- Outer bearing of a steering fin's shaft, in the tail of an underwater vehicle.
- Heights are from the hull's axis, along the shaft.
- Housing: a Ø14 H7 bore that opens on a flat seat, Ø28, at 95.5. A lead-in widens its mouth to Ø14.6.
- Shaft: Ø9.95, turning ±30°. Its Ø26 collar bears down at 97.
- An O-ring's space ends at 89.8; the bush closes it.
- A Ø4 stop pin stands in the seat, 11.5 mm from the shaft's axis.
- Side load 200 N at top speed. At 300 m the sea also presses the shaft inward with 240 N.
- Wet with seawater, no grease to rely on.
- 48 a year.

It has two loads to carry: the shaft's side load in the bore, and the collar's push on a flange. The bore bears over 6.6 mm, so 200 / (10 × 6.6) = 3.0 MPa. The flange, 1.5 mm thick and Ø17, rests on the seat outside the bore's Ø14.6 mouth, on 60 mm² at about 4.0 MPa. Any wider and it would soon meet the stop pin, which is 1 mm away.

Acetal slides well when wet and hardly swells; nylon would take up water and grip the shaft.

The stem is Ø14.06, a light press fit, with a lead-in at its inner end. Pressing closes the bore by about the same 0.06 mm, so I turn it to 10.10 and about 0.09 mm remains around the shaft. Turning and boring in one holding keeps the two round to each other.

The model, in build123d:

```python
"""Outer bush."""

import functools
import math
from build123d import *

DOWN = (Align.CENTER, Align.CENTER, Align.MAX)
FIN_SEAT_R = 95.5
FIN_BORE_D = 14
FIN_BORE_FLOOR = 80
FIN_COLLAR_FROM = 97
FIN_GLAND = 3.4
BACKUP_RING_T = 1
BUSH_HEAD = 2
BUSH_STEM_D = 12
BUSH_PRESS, BUSH_BORE_R = 0.06, 5.05  # a bush's bore closes by its interference, and then leaves 0.09 round the shaft
OUTER_BUSH_FROM = FIN_BORE_FLOOR + BUSH_HEAD + 2 * FIN_GLAND + BACKUP_RING_T
BUSH_R, BUSH_STEM_R = ((d + BUSH_PRESS) / 2 for d in (FIN_BORE_D, BUSH_STEM_D))
OUTER_BUSH_OUTSIDE = [(OUTER_BUSH_FROM, BUSH_R - 0.3), (OUTER_BUSH_FROM + 0.6, BUSH_R), (FIN_SEAT_R, BUSH_R), (FIN_SEAT_R, 8.5), (FIN_COLLAR_FROM, 8.5)]
OUTER_BUSH_INSIDE = [(OUTER_BUSH_FROM, BUSH_BORE_R), (FIN_COLLAR_FROM - 0.6, BUSH_BORE_R), (FIN_COLLAR_FROM, BUSH_BORE_R + 0.6)]


def section(outside, inside=(), axis=Axis.X):
    """Half section between two lines of (station, radius); a third figure is the radius of an arc that ends there."""
    inside = inside or [(outside[0][0], 0), (outside[-1][0], 0)]
    points = [*outside, *inside[::-1], outside[0]]
    with BuildSketch(Plane.XY if axis == Axis.X else Plane.ZX) as sketch:
        with BuildLine():
            for a, b in zip(points, points[1:]):
                if len(b) == 3:
                    RadiusArc(a[:2], b[:2], b[2])
                elif a[:2] != b:
                    Line(a[:2], b)
        make_face()
    return sketch.sketch


def turn(outside, inside=(), axis=Axis.X, mode=Mode.ADD):
    revolve(section(outside, inside, axis), axis, mode=mode)


@functools.cache
def drill_body(d, depth, sink, thread, length, through):
    """The room of one hole: thread at its major diameter, countersink, and the drill's point."""
    line = [(-depth - 0.3 * d * (not through), 0 if not through else (thread or d) / 2)]
    if not through:
        line += [(-depth, d / 2)] + [(-length, d / 2), (-length, thread / 2)] * bool(thread)
    if sink:
        line += [((d - sink) / 2, d / 2), (0, sink / 2)]
    with BuildPart() as room:
        turn(line + [(1.5, line[-1][1])], axis=Axis.Z)
    return room.part


def drill(drillings):
    for hole in drillings:
        body = drill_body(hole.d, hole.depth, hole.sink, hole.thread, hole.length, hole.through)
        with Locations(*hole.places):
            add(body, mode=Mode.SUBTRACT)


def spot_face(seats):
    for seat in seats:
        for d, depth in seat.steps:
            with Locations(*seat.places):
                Cylinder(d / 2, depth, align=DOWN, mode=Mode.SUBTRACT)
        if seat.lead:
            (_, floor), (d, _) = seat.steps[:2]
            with Locations(*[place * Pos(0, 0, -floor) for place in seat.places]):
                Cone(d / 2 - seat.lead, d / 2 + seat.lead, 2 * seat.lead * math.sqrt(3), align=DOWN, mode=Mode.SUBTRACT)
        if seat.gland:
            floor = max((depth for _, depth in seat.steps), default=0)
            with BuildSketch(*[Plane(place).offset(-floor) for place in seat.places]) as rings:
                Circle(seat.gland.bore / 2 + seat.gland.width)
                Circle(seat.gland.bore / 2, mode=Mode.SUBTRACT)
            extrude(rings.sketch, -seat.gland.depth, mode=Mode.SUBTRACT)


def mill_slots(slots):
    for slot in slots:
        with BuildSketch(*[Plane(place) for place in slot.places]) as sketch:
            SlotOverall(slot.length, slot.width)
        extrude(sketch.sketch, -slot.depth, mode=Mode.SUBTRACT)


outside = OUTER_BUSH_OUTSIDE
inside = OUTER_BUSH_INSIDE
seats = ()
holes = ()
slots = ()
axis = Axis.Z

with BuildPart() as piece:
    turn(outside, inside, axis)
    spot_face(seats)
    mill_slots(slots)
    drill(holes)

result = piece.part
```
